A suction socket for an upper arm leaks at its brim unless something closes the gap to the skin. That is this part's job.

Take the top of the liner's brim as height zero. The liner's inner radius there is 38 mm. Outside it has a radius of 39.9 mm for the first 4 mm down, then an undercut of radius 39.3 mm for 2 mm, then a shoulder. The outer socket slides over afterwards; its inside radius is about 41.9 mm. The limb is soft and roughly 38 mm in radius at the brim.

Arm and load pull 45 N away from the limb at a walk, and the seal has to hold better as the pull grows. It touches skin and sweat all day, and a clinic must be able to change it by hand. We need 120 a year.

The seal must stretch over a soft limb, stay on the liner without glue and tighten under suction. Silicone suits skin and that stretch, and a pressed moulding gives the thin lip.

The lip rises 10 mm above the brim and leans in to a radius of 33.5 mm, so a 38 mm limb stretches it by 4.5 mm all round. It points out of the socket, with an open groove behind it. Outside air fills the groove and presses the lip onto the skin as the pressure inside falls. Over the free bore, 45 N draws 45 / (π × 0.0335²) = 13 kPa. The lip is 1.2 mm thick at its edge, to follow the skin.

Below the brim a skirt reaches down 6 mm, and its bead snaps into the undercut. The outside radius is 42.4 mm, so the outer socket squeezes the ring by about 0.5 mm and locks the bead in place.

The part in FreeCAD (millimetres):

```python
"""Brim seal. z runs up from the elbow axis; the top of the liner's brim, the brief's height zero, lies at BRIM_Z."""

import math

import FreeCAD as App
import Part
from FreeCAD import Vector

BRIM_Z = 158
SEAL_SEAT, SEAL_BEAD, SEAL_R, SEAL_H = (39.9, 6), (0.6, 2), 42.4, 6
SEAL_LIP, SEAL_GROOVE = (33.5, 10, 1.2), (37.2, 38.7, 2)  # lip: radius, height, thickness; groove behind it: radii, floor


def outline(*corners):
    """The face inside corners (x, z) or (x, z, fillet radius)."""
    points = [Vector(c[0], 0, c[1]) for c in corners]
    starts, ends, arcs = [], [], []
    for i, corner in enumerate(corners):
        p = points[i]
        if len(corner) == 2:
            starts.append(p)
            ends.append(p)
            arcs.append(None)
            continue
        radius = corner[2]
        before = (points[i - 1] - p).normalize()
        after = (points[(i + 1) % len(points)] - p).normalize()
        half = before.getAngle(after) / 2
        reach = radius / math.tan(half)
        start, end = p + before * reach, p + after * reach
        middle = p + (before + after).normalize() * (radius / math.sin(half) - radius)
        starts.append(start)
        ends.append(end)
        arcs.append(Part.Arc(start, middle, end).toShape())

    edges = []
    for i, arc in enumerate(arcs):
        if arc:
            edges.append(arc)
        edges.append(Part.LineSegment(ends[i], starts[(i + 1) % len(starts)]).toShape())
    return Part.Face(Part.Wire(edges))


def turned(profile):
    """Revolves a profile of (radius, z) about z."""
    return outline(*profile).revolve(Vector(0, 0, 0), Vector(0, 0, 1), 360)


def seal_seat():
    (r, deep), (bead, high) = SEAL_SEAT, SEAL_BEAD
    return [(r, BRIM_Z), (r, BRIM_Z - deep + high), (r - bead, BRIM_Z - deep + high), (r - bead, BRIM_Z - deep)]


(lip, rise, thick), (root, back, floor) = SEAL_LIP, SEAL_GROOVE
seal = turned([*seal_seat(), (SEAL_R, BRIM_Z - SEAL_SEAT[1]), (SEAL_R, BRIM_Z + SEAL_H, 1.5), (back, BRIM_Z + SEAL_H, 1.5), (back, BRIM_Z + floor, 0.6), (root, BRIM_Z + floor, 0.6),
               (lip + thick, BRIM_Z + rise, 0.4), (lip, BRIM_Z + rise, 0.4), (root - 1, BRIM_Z, 0.6)])

result = seal
Part.show(result)
```
